- Purpose: one of a pair of folding handles on a camping pot, the left one seen from outside. Squeezed together in one hand, the pair lifts the pot.
- Datum: the hinge axis, upright, at the bearing's mid-height. The pot's axis is 49.55 mm away; its wall has a 48 mm outside radius.
- Bearing: a channel 42 mm high and 3.1 mm clear, open at both ends. Its back is open until the hinge plate is welded to the pot, after the handle is in.
- The plate is 0.46 mm thick and follows the wall for 20 degrees beyond the hinge axis. The pot's wall curves out into a ledge from 24.6 mm above the datum.
- Motion: from lying against the wall, out by 121.5 degrees to meet the other handle. It must stay where it is left, without end float, and move with under 5 N at its tip.
- Reach: at least 40 mm out from the wall when open. Folded, it stays within 60 mm of the pot's axis.
- Load: 15 N upward in the grip, without a lasting bend.
- Heat, steam, salt; no coating.
- 30,000 a year.

An open loop of 2.8 mm titanium wire does the whole job: grip, hinge pin and friction spring. It needs no coat, and a CNC wire former bends it from coil.

The wire has 0.15 mm of play a side in the channel. Its two ends, each 18 mm long, point at each other on the hinge axis. The legs are 45.9 mm apart, so the corners wedge 0.87 mm into the channel's ends and leave no float. The tip is bent 3 degrees tighter than it sits. The fitted loop then pinches the channel with about 10 N, an estimate to be tested, and this friction holds the handle.

From a short level top, the wire slopes down at 45 to 50 degrees to a round tip and returns along a level leg. Both sides are bowed to lie round the wall, and a knee lifts the wire over the hinge plate. The reach is about 50 mm.

CAD program (OpenSCAD, mm):

```openscad
// Left handle.

$fn = 96;

POT_D = 96; // the bore takes a 90 mm gas canister
BRACKET_H = 42;
WIRE_D = 2.8;
PIN_PLAY = 0.15; // a side, for a pressed and welded channel
PIN_L = 18; // wire end in the channel
PIN_CHAMFER = 0.3;
CORNER_R = WIRE_D;
KNEE_ANGLE = 17; // round the wall, from the pivot to the top of the slope
KNEE_R = 3;
KNEE_GAP = 0.7; // off the wall, to pass over the bracket's flange
TOP_BOW_AT = 7; // from the pivot
TOP_BOW_R = 25;
WRAP_ANGLE = 53; // from the pivot to where the tip lies on the wall
TIP_L = 9.3; // from there to where the two legs would cross
TIP_R = 4;
SLOPE_ANGLE = 50;
SLOPE_BOW_AT = 15.5; // back from where the tip lies on the wall
SLOPE_BOW_R = 100;
LEG_BOW_R = 43;
POT_R = POT_D / 2;
PIVOT_R = POT_R + PIN_PLAY + WIRE_D / 2;
CORNER_ENTRY = sqrt(2 * PIN_PLAY * (2 * CORNER_R - WIRE_D - 2 * PIN_PLAY)); // so far a corner enters the channel before it wedges
LOOP_H = BRACKET_H + 2 * (CORNER_R - CORNER_ENTRY); // both corners are seated, so the handle has no end float
BEND_STEPS = 32; // segments along each bend

function unit(v) = v / norm(v);

function polar(radius, angle, z = 0) = [radius * cos(angle), radius * sin(angle), z];

// Corners and bend radii of the wire's centre line, about its pivot; side is -1 (left) or 1 (right).
function handle_path(side) =
    let (
        top = LOOP_H / 2,
        bottom = -LOOP_H / 2,
        pivot = [PIVOT_R, 0, 0],
        knee = polar(PIVOT_R + KNEE_GAP, side * KNEE_ANGLE, top) - pivot,
        touch = polar(PIVOT_R, side * WRAP_ANGLE, bottom) - pivot,
        along = polar(1, side * (WRAP_ANGLE + 90)),
        slope_rise = [0, 0, (SLOPE_BOW_AT + TIP_L) * tan(SLOPE_ANGLE)],
        slope_bow = touch - along * SLOPE_BOW_AT + slope_rise,
        leg_bow = touch - along * (PIVOT_R * tan(WRAP_ANGLE / 2)),
        pin_y = -side * PIN_PLAY // the wedged corners press both ends against the channel's far side
    )
    [
        [
            [0, pin_y, top - PIN_L],
            [0, pin_y, top],
            [0, side * TOP_BOW_AT, top],
            knee,
            slope_bow,
            touch + along * TIP_L,
            leg_bow,
            [0, pin_y, bottom],
            [0, pin_y, bottom + PIN_L]
        ],
        [CORNER_R, TOP_BOW_R, KNEE_R, SLOPE_BOW_R, TIP_R, LEG_BOW_R, CORNER_R]
    ];

// Points and directions along the arc that rounds one corner.
function bend(before, corner, after, radius) =
    let (
        incoming = unit(corner - before),
        outgoing = unit(after - corner),
        angle = acos(incoming * outgoing),
        inward = unit(outgoing - incoming * (incoming * outgoing)),
        bend_start = corner - incoming * radius * tan(angle / 2)
    )
    [
        for (i = [0 : BEND_STEPS])
            let (a = angle * i / BEND_STEPS)
            [
                bend_start + radius * (incoming * sin(a) + inward * (1 - cos(a))),
                incoming * cos(a) + inward * sin(a)
            ]
    ];

// Circle about a point, square to a direction that is never along x.
function ring(point, direction, radius) =
    let (
        u = unit(cross(direction, [1, 0, 0])),
        v = cross(direction, u)
    )
    [for (j = [0 : $fn - 1]) point + radius * (u * cos(360 * j / $fn) + v * sin(360 * j / $fn))];

// Straight legs through the corners, joined by tangent arcs, with both ends chamfered.
module bent_wire(corners, radii) {
    r = WIRE_D / 2;
    last = len(corners) - 1;
    first_dir = unit(corners[1] - corners[0]);
    last_dir = unit(corners[last] - corners[last - 1]);

    rings = [
        ring(corners[0], first_dir, r - PIN_CHAMFER),
        ring(corners[0] + first_dir * PIN_CHAMFER, first_dir, r),
        for (i = [1 : last - 1])
            for (s = bend(corners[i - 1], corners[i], corners[i + 1], radii[i - 1]))
                ring(s[0], s[1], r),
        ring(corners[last] - last_dir * PIN_CHAMFER, last_dir, r),
        ring(corners[last], last_dir, r - PIN_CHAMFER)
    ];
    count = len(rings);

    polyhedron(
        points = [for (section = rings) for (p = section) p],
        faces = [
            [for (j = [0 : $fn - 1]) j],
            for (i = [0 : count - 2])
                for (j = [0 : $fn - 1])
                    let (
                        k = (j + 1) % $fn,
                        a = i * $fn + j,
                        b = i * $fn + k,
                        c = (i + 1) * $fn + k,
                        d = (i + 1) * $fn + j
                    )
                    each [[a, d, c], [a, c, b]],
            [for (j = [$fn - 1 : -1 : 0]) (count - 1) * $fn + j]
        ],
        convexity = 6
    );
}

side = -1;

path = handle_path(side);
bent_wire(path[0], path[1]);
```
